Close the left end of a slit-barrelled air cylinder, feed it air and house its end-of-stroke throttle; 3,000 a year. Datum: bore axis at the barrel's end face; up is toward the slider.
- Barrel: 20 mm bore, four M4 threads on a 24.5 mm square, mounting base 19.5 mm down. The M4 screws have a 5.2 mm shoulder under an 8.6 mm flange.
- A 5 mm wide sealing band comes out, underside 9.55 mm up. Its lock, 16 mm wide, slides between 0.2 and 14.2 mm out; its 2 mm pin, 4.2 mm out at mid-travel, reaches down to 7.7 mm. Two M2 screws, 11.2 mm apart and 10.2 mm out, hold it down; an M2.5 countersunk screw, 12.2 mm up, pulls it outward.
- Cushion pipe on the axis, with a foot 6 mm long: 8.2 mm across, with an 8.45 mm barb 3.3 mm in, and 7.6 mm beyond it.
- Throttle needle, M4 x 0.5, head 4.9 mm, 19.7 mm long, set from one side.
- Rc 1/8 air supply, usable with the base on a plate or raised.

Pressure is 0.8 MPa, with 1.9 MPa peaks in the trapped air.

The many pockets and the yearly number suit a die casting in A380, with 1° of draft, machined where it seals or takes threads. It is 34 mm square and 19.5 mm long.

A 19.9 mm spigot enters the bore by 5 mm. Its top is flat at 9.35 mm, 0.2 mm under the band, and the O-ring groove follows that flat to keep the squeeze even. The band lock lies in an open pocket 16.4 mm wide.

A port underneath would be 3.1 mm from a plate, too close for a fitting, so a second Rc 1/8 port lies on the axis in the end face. A 4 mm riser joins the lower port to the airway behind the end port's thread.

Trapped air leaves through a 1.5 mm hole in the spigot, a 2.8 mm cross drilling and the needle's 2.5 mm throat into the airway. The cross drilling is made from below, and a 3.5 mm ball pressed into its mouth shuts it. The port that is not piped is plugged. The corners are sunk 3.5 mm for the screw heads. Cored pockets thin the remaining walls.

The model, in build123d:

```python
"""Left cap."""

from math import radians, tan
from build123d import *

BORE = 20
CORE = {2: 1.6, 2.5: 2.05, 3: 2.5, 4: 3.3, 5: 4.2}  # tap drills
SEAT_Z = 9.7
BOLT_PITCH = 24.5
BAND_T = 0.15
OUTER_Z = 15.7
INNER_Z = SEAT_Z - BAND_T
BLOCK_X = 1.2
BLOCK_W = 16
TAKE_UP = 2
PLATE_L = 6
CLAMP_X = 10.2
CLAMP_PITCH = 11.2
CLAMP_M = 2
CLAMP_THREAD, CLAMP_DRILL = 5.8, 6.6
ANCHOR_D = 2
ANCHOR_L = 8
ANCHOR_PRESS = 0.02
ANCHOR_GROOVE = 2.4
TENSION_Z = 12.2
TENSION_HOLE = 2.9
TENSION_HEAD = 5.6
TENSION_SUNK = 0.1
CAP_L, CAP_W, CAP_R, CAP_DRAFT, CAP_EDGE = 19.5, 34, 5, 1, 0.3
CROSS_W, BOLT_SEAT_X, BOLT_HOLE = 15, 16, 5.5
POCKETS = [(11.7, 0, 6, 11, CAP_L, 2.5), (-11, 0, 7.5, 11, CAP_L, 9.8), (-11, 3.1, 6.2, 3.7, 10, 3), (-2.6, -13, 11.4, 4, -1, 5.3)]
POCKET_R, POCKET_DRAFT, CAST_R = 1.7, 2.5, 0.6
SLOT_W, SLOT_END, SLOT_R = BLOCK_W + 0.4, 15.2, 1.6
SPIGOT_D, SPIGOT_L, SPIGOT_LEAD, SPIGOT_FLAT = 19.9, 5, 0.6, INNER_Z - 0.2
GASKET_CORD = 2
GASKET_ROOT = 16.8
GASKET_GROOVE = 2.6
GASKET_X = -2.5
PORT_X = 12
PORT_D = 9.73
PORT_CORE = 8.6
PORT_THREAD = 7.5
PORT_DRILL = 9
SPOT_D, SPOT_Z, PORT_MOUTH = 13.5, -16.4, 10.4
AIRWAY_D, AIRWAY_END = 7, 13
RISER_D, RISER_X = 4, 9.9  # it meets the airway behind the end port's thread
BALL_MOUTH = 4.2
BALL_X = 4.5
BALL_Y = 6.2
BALL_SEAT, BALL_SEAT_L, BALL_CORE, BALL_CORE_L = 3.47, 1.5, 3.3, 2
BYPASS_D, BYPASS_TOP, BLEED_D, BLEED_MOUTH, THROAT_D, THROAT_L = 2.8, 0.8, 1.5, 2.4, 2.5, 22.6
NEEDLE_Z, NEEDLE_BORE, NEEDLE_BORE_L = -3.5, 5, 8.7
NEEDLE_MOUTH = [(0, 5.9), (3.4, 5.5), (4.3, 4.5)]  # cast, as (depth, diameter); its cone leads the O-ring in
NEEDLE_M, NEEDLE_PITCH, NEEDLE_TAP_L, NEEDLE_DRILL_L = 4, 0.5, 14.3, 20.2
NEEDLE_TURNS, STOP_OFFSET, STOP_DRILL = 4, 2.6, 9  # a pin across the mouth keeps the needle captive
NEEDLE_PEG = (3, 3)
NEEDLE_HEAD_D = 4.9
NEEDLE_STEM, NEEDLE_TIP, NEEDLE_CONE_L, NEEDLE_L = 2.9, 2, 2.7, 19.7
PIPE_SEAT_D = 8
PIPE_SEAT_L = 6
PIPE_PILOT = 7.8
BARB_GROOVE_D = 8.7
BARB_GROOVE = (3, 4.5)
BLOCK_H = OUTER_Z - SEAT_Z
ANCHOR_X = BLOCK_X + PLATE_L / 2
GASKET_FLAT = INNER_Z - (BORE - GASKET_ROOT) / 2  # keeps the gasket's squeeze even under the band
BOLTS = [(a * BOLT_PITCH / 2, b * BOLT_PITCH / 2) for a in (1, -1) for b in (1, -1)]
NEEDLE_SEAT_Y = NEEDLE_DRILL_L - CAP_W / 2 + (NEEDLE_M - NEEDLE_PITCH - THROAT_D) / 2 / tan(radians(59))
NEEDLE_SHUT_Y = NEEDLE_SEAT_Y + NEEDLE_CONE_L * (THROAT_D - NEEDLE_TIP) / (NEEDLE_STEM - NEEDLE_TIP) - NEEDLE_L
STOP_Y = NEEDLE_SHUT_Y + NEEDLE_PEG[1] - NEEDLE_TURNS * NEEDLE_PITCH - (ANCHOR_D**2 / 4 - (STOP_OFFSET - NEEDLE_HEAD_D / 2) ** 2) ** 0.5
UP = (Align.CENTER, Align.CENTER, Align.MIN)
DOWN = (Align.CENTER, Align.CENTER, Align.MAX)


def facing(origin, normal):
    """The plane of a hole's mouth; the hole runs against the normal."""
    return Plane(origin=origin, z_dir=normal)


def drill(d, depth):
    """A drilled hole with its 118 degree point, at the current locations."""
    Cylinder(d / 2, depth, align=DOWN, mode=Mode.SUBTRACT)
    with Locations((0, 0, -depth)):
        Cone(0, d / 2, d / 2 / tan(radians(59)), align=DOWN, mode=Mode.SUBTRACT)


def countersink(d):
    Cone(0, d / 2, d / 2, align=DOWN, mode=Mode.SUBTRACT)


def tap(m, thread, depth):
    """A coarse tapped hole with a chamfered mouth, at the current locations."""
    drill(CORE[m], depth)
    Cylinder(m / 2, thread, align=DOWN, mode=Mode.SUBTRACT)
    countersink(m + 0.4)


def polygon(points, mode=Mode.ADD):
    """A closed outline in the current sketch, whichever way round it is listed."""
    turn = sum(a[0] * b[1] - b[0] * a[1] for a, b in zip(points, points[1:] + points[:1]))
    Polygon(*(points if turn > 0 else points[::-1]), align=None, mode=mode)


def cap_pockets():
    pockets = []
    for y, z, wide, high, mouth, floor in POCKETS:
        with BuildPart() as pocket:
            with BuildSketch(Plane.YZ.offset(mouth)):
                with Locations((y, z)):
                    RectangleRounded(wide, high, POCKET_R)
            extrude(amount=floor - mouth, taper=POCKET_DRAFT)
            fillet(pocket.edges().filter_by_position(Axis.X, floor - 0.1, floor + 0.1), CAST_R)
        pockets.append(pocket.part)
    return pockets


def cap_body():
    """The right end cap's block, as it leaves the die."""
    with BuildPart() as body:
        with BuildSketch(Plane.YZ):
            RectangleRounded(CAP_W, CAP_W, CAP_R)
        extrude(amount=CAP_L, taper=CAP_DRAFT)
        with BuildPart(mode=Mode.SUBTRACT) as corners:  # sunk for the screws
            with BuildSketch(Plane.YZ.offset(BOLT_SEAT_X)):
                with GridLocations(CROSS_W + CAP_W / 2, CROSS_W + CAP_W / 2, 2, 2):
                    RectangleRounded(CAP_W / 2, CAP_W / 2, (BOLT_PITCH - CROSS_W) / 2)
            extrude(amount=CAP_L - BOLT_SEAT_X, taper=-2 * CAP_DRAFT)
            fillet(corners.edges().group_by(Axis.X)[0], CAST_R)
    return body.part


def spigot_side(top, bottom):
    return [(0, bottom), (0, top), (SPIGOT_LEAD - SPIGOT_L, top), (-SPIGOT_L, top - SPIGOT_LEAD), (-SPIGOT_L, bottom)]


def spigot():
    """Its flat passes clear under the inner band; the gasket's groove follows it."""
    with BuildPart() as plug:
        with BuildSketch(Plane.XY):
            polygon(spigot_side(SPIGOT_D / 2, 0))
        revolve(axis=Axis.X)
        with BuildSketch(Plane.XZ):
            polygon(spigot_side(SPIGOT_FLAT, -BORE))
        extrude(amount=BORE, both=True, mode=Mode.INTERSECT)
        with BuildSketch(Plane.YZ.offset(GASKET_X)):
            Circle(BORE)
            Circle(GASKET_ROOT / 2, mode=Mode.SUBTRACT)
            with Locations((0, GASKET_FLAT)):
                Rectangle(SPIGOT_D, GASKET_CORD, align=(Align.CENTER, Align.MIN))
        extrude(amount=GASKET_GROOVE / 2, both=True, mode=Mode.SUBTRACT)
    return plug.part


def make_right_cap():
    with BuildPart() as cap:
        add(cap_body())
        chamfer(cap.edges().group_by(Axis.X)[0], CAP_EDGE)
        add(cap_pockets(), mode=Mode.SUBTRACT)
        add(spigot())
        with BuildSketch(Plane.XY.offset(INNER_Z)):  # pocket for the band lock
            with Locations((SLOT_END, 0)):
                RectangleRounded(2 * CAP_L, SLOT_W, SLOT_R, align=(Align.MAX, Align.CENTER))
        extrude(amount=CAP_W, mode=Mode.SUBTRACT)
        with BuildSketch(Plane.XY.offset(INNER_Z)):  # the band pin's tip travels in this groove
            with Locations((ANCHOR_X, 0)):
                SlotCenterToCenter(TAKE_UP, ANCHOR_GROOVE)
        extrude(amount=BLOCK_H - ANCHOR_L - 0.2, mode=Mode.SUBTRACT)
        with Locations(*[(CLAMP_X, s * CLAMP_PITCH / 2, INNER_Z) for s in (1, -1)]):
            tap(CLAMP_M, CLAMP_THREAD, CLAMP_DRILL)
        with Locations(facing((CAP_L, 0, TENSION_Z), (1, 0, 0))):
            countersink(TENSION_HEAD + 2 * TENSION_SUNK)
            Cylinder(TENSION_HOLE / 2, CAP_L - SLOT_END, align=DOWN, mode=Mode.SUBTRACT)
        with Locations(*[facing((0, y, z), (1, 0, 0)) for y, z in BOLTS]):
            Hole(BOLT_HOLE / 2)
        with Locations(facing((PORT_X, 0, SPOT_Z), (0, 0, -1))):  # base port
            Cylinder(SPOT_D / 2, 1, align=UP, mode=Mode.SUBTRACT)
            countersink(PORT_MOUTH)
            Cylinder(PORT_D / 2, PORT_THREAD, align=DOWN, mode=Mode.SUBTRACT)
            Cylinder(PORT_CORE / 2, PORT_DRILL, align=DOWN, mode=Mode.SUBTRACT)
        with Locations(facing((RISER_X, 0, SPOT_Z), (0, 0, -1))):
            drill(RISER_D, -SPOT_Z - AIRWAY_D / 4)
        with Locations(facing((CAP_L, 0, 0), (1, 0, 0))):  # end port, Rc 1/8, for a cylinder that lies on its base
            countersink(PORT_MOUTH)
            Cylinder(PORT_D / 2, PORT_THREAD, align=DOWN, mode=Mode.SUBTRACT)
            drill(PORT_CORE, PORT_DRILL)
        with Locations(facing((-SPIGOT_L, 0, 0), (-1, 0, 0))):  # seat of the cushion pipe, and airway
            countersink(PIPE_SEAT_D + 0.6)
            Cylinder(PIPE_SEAT_D / 2, BARB_GROOVE[1], align=DOWN, mode=Mode.SUBTRACT)
            Cylinder(PIPE_PILOT / 2, PIPE_SEAT_L, align=DOWN, mode=Mode.SUBTRACT)
            drill(AIRWAY_D, SPIGOT_L + AIRWAY_END)
            with Locations((0, 0, -BARB_GROOVE[0])):
                Cylinder(BARB_GROOVE_D / 2, BARB_GROOVE[1] - BARB_GROOVE[0], align=DOWN, mode=Mode.SUBTRACT)
        # The cushion's air leaves by the bleed hole, down the bypass and past the needle into the airway.
        with Locations(facing((-SPIGOT_L, BALL_Y, 0), (-1, 0, 0))):
            countersink(BLEED_MOUTH)
            drill(BLEED_D, SPIGOT_L + BALL_X)
        with Locations(facing((BALL_X, BALL_Y, -CAP_W / 2), (0, 0, -1))):
            countersink(BALL_MOUTH)
            Cylinder(BALL_SEAT / 2, BALL_SEAT_L, align=DOWN, mode=Mode.SUBTRACT)
            drill(BALL_CORE, BALL_CORE_L)
            drill(BYPASS_D, CAP_W / 2 + BYPASS_TOP)
        with Locations(facing((BALL_X, -CAP_W / 2, NEEDLE_Z), (0, -1, 0))):
            for (top, wide), (bottom, narrow) in zip(NEEDLE_MOUTH, NEEDLE_MOUTH[1:]):
                with Locations((0, 0, -top)):
                    Cone(narrow / 2, wide / 2, bottom - top, align=DOWN, mode=Mode.SUBTRACT)
            Cylinder(NEEDLE_BORE / 2, NEEDLE_BORE_L, align=DOWN, mode=Mode.SUBTRACT)
            Cylinder(NEEDLE_BORE / 2 - 0.1, NEEDLE_BORE_L + 0.5, align=DOWN, mode=Mode.SUBTRACT)
            Cylinder(NEEDLE_M / 2, NEEDLE_TAP_L, align=DOWN, mode=Mode.SUBTRACT)
            drill(NEEDLE_M - NEEDLE_PITCH, NEEDLE_DRILL_L)
            drill(THROAT_D, THROAT_L)
        with Locations(facing((0, STOP_Y, NEEDLE_Z - STOP_OFFSET), (-1, 0, 0))):
            countersink(ANCHOR_D + 0.4)
            drill(ANCHOR_D - 0.2, STOP_DRILL)
            Cylinder((ANCHOR_D - ANCHOR_PRESS) / 2, STOP_DRILL - 0.5, align=DOWN, mode=Mode.SUBTRACT)
    return cap.part


with BuildPart() as cap:
    add(mirror(make_right_cap(), Plane.XZ, mode=Mode.PRIVATE))

result = cap.part
```
